Please design the arm that carries one motor and its propeller duct on a small quadcopter. One shape should serve left and right corners. Datum: the motor axis, x outward along the arm, in mm.

The motor sits on top, with M2 threads on 9 or 12 mm circles at 45 degrees to the arm, and a shaft end that needs a 5 mm hole. The duct stands on three 5.5 mm bosses with M2 screws from below, at (39, 0) and (-38.3, ±7.5). The body grips the root between two flat plates whose edges cross the arm near x = -48, with M3 screws at (-53.6, -0.3) and (-62.5, -8.6). The opposite arm lies beyond the craft's centre line, which passes through (-67.2, -11.1) at 61.5 degrees to the arm.

The motor lifts 4 N. A hand may press down with 20 N at x = 45. We need 12,000 a year, as light as the load allows.

The hand load decides the thickness. 20 N acting 93 mm from the clamp's edge gives 1,860 N·mm. A root 10 mm wide and 4 mm thick, chamfered, has a modulus of 26 mm³, so it sees about 71 MPa. Phenolic laminate breaks at roughly 100 MPa or more. At 3 mm the stress would be about 127 MPa.

The arm is a flat routed profile. Both faces are alike and carry the same 0.4 mm chamfer, so it can be turned over for the other hand.

Width follows the job: a broad pad under the motor, a beam 8 to 9 mm wide inboard of it, and a 7 mm finger out to the single duct screw. Ears carry the paired duct screws. The root cranks sideways to reach the second M3 screw and ends 0.2 mm short of the centre line.

The part in build123d (millimetres):

```python
"""Arm. One shape for all four: two of them lie turned over."""

from math import sqrt
from build123d import *

WHEELBASE = 163
MOTOR_X = 50
MOTOR_Y = sqrt((WHEELBASE / 2) ** 2 - MOTOR_X**2)
ARM_ANGLE = 61.5
ARM_T = 4
CORNER_R = 1.1  # inside corners, for a 2 mm router bit
EDGE_CHAMFER = 0.4
M3_CLEAR, M2_CLEAR, DUCT_CLEAR = 3.2, 2.2, 2.4
ROOT_SCREWS = [(24.7, 17.1), (27.7, 5.3)]
ROOT_IN, ROOT_OUT = 23.3, 32
ROOT_KNEE = (ROOT_IN, 12, 2)
ROOT_GAP = 0.4  # between the ends of two arms
BOSS_R, EAR_Y = 39, 7.5  # the duct's three screws
EAR_X = -sqrt(BOSS_R**2 - EAR_Y**2)
DUCT_SCREWS = [(BOSS_R, 0), (EAR_X, EAR_Y), (EAR_X, -EAR_Y)]
EAR_R, ROOT_HALF_W = 3.1, 5
ARM_SIDE = [(43.5, 3.3, 3.2), (15.3, 3.5, 5), (0.7, 10.4, 18), (-13.6, 3.9, 5), (EAR_X + EAR_R, 4.4, 1.5),
            (EAR_X + EAR_R, EAR_Y + EAR_R, 3), (EAR_X - EAR_R, EAR_Y + EAR_R, 3), (EAR_X - EAR_R, ROOT_HALF_W, 1.5)]
ROOT_HEEL_X, ROOT_THROAT_X = -55.8, -48  # where the root cranks, under the clamp bar
MOTOR_CIRCLES, SHAFT_HOLE = (9, 12), 5  # M2 patterns of 1306, 1408 and 1506 motors


def on_arm(x, y):
    """A point of the frame, as the front left arm sees it."""
    p = Vector(x - MOTOR_X, y - MOTOR_Y).rotate(Axis.Z, -ARM_ANGLE)
    return p.X, p.Y


def profile(corners):
    """The face within rounded corners."""
    with BuildSketch(mode=Mode.PRIVATE) as sketch:
        with BuildLine():
            FilletPolyline([c[:2] for c in corners], radius=[c[2] if len(c) > 2 else CORNER_R for c in corners], close=True)
        make_face()
    return sketch.sketch


root = [(ROOT_HEEL_X, ROOT_HALF_W, 2.5), (*on_arm(*ROOT_KNEE[:2]), ROOT_KNEE[2]),
        (*on_arm(ROOT_IN, ROOT_GAP / 2), 1), (*on_arm(ROOT_OUT, ROOT_GAP / 2), 1), (ROOT_THROAT_X, -ROOT_HALF_W, 5)]
with BuildPart() as arm:
    with BuildSketch():
        add(profile(ARM_SIDE + root + [(x, -y, r) for x, y, r in reversed(ARM_SIDE)]))
    extrude(amount=ARM_T)
    chamfer(arm.faces().filter_by(Axis.Z).edges(), EDGE_CHAMFER)
    Hole(SHAFT_HOLE / 2)
    for circle in MOTOR_CIRCLES:
        with PolarLocations(circle / 2, 4, start_angle=45):
            Hole(M2_CLEAR / 2)
    with Locations(DUCT_SCREWS):
        Hole(DUCT_CLEAR / 2)
    with Locations([on_arm(*at) for at in ROOT_SCREWS]):
        Hole(M3_CLEAR / 2)

result = arm.part
```
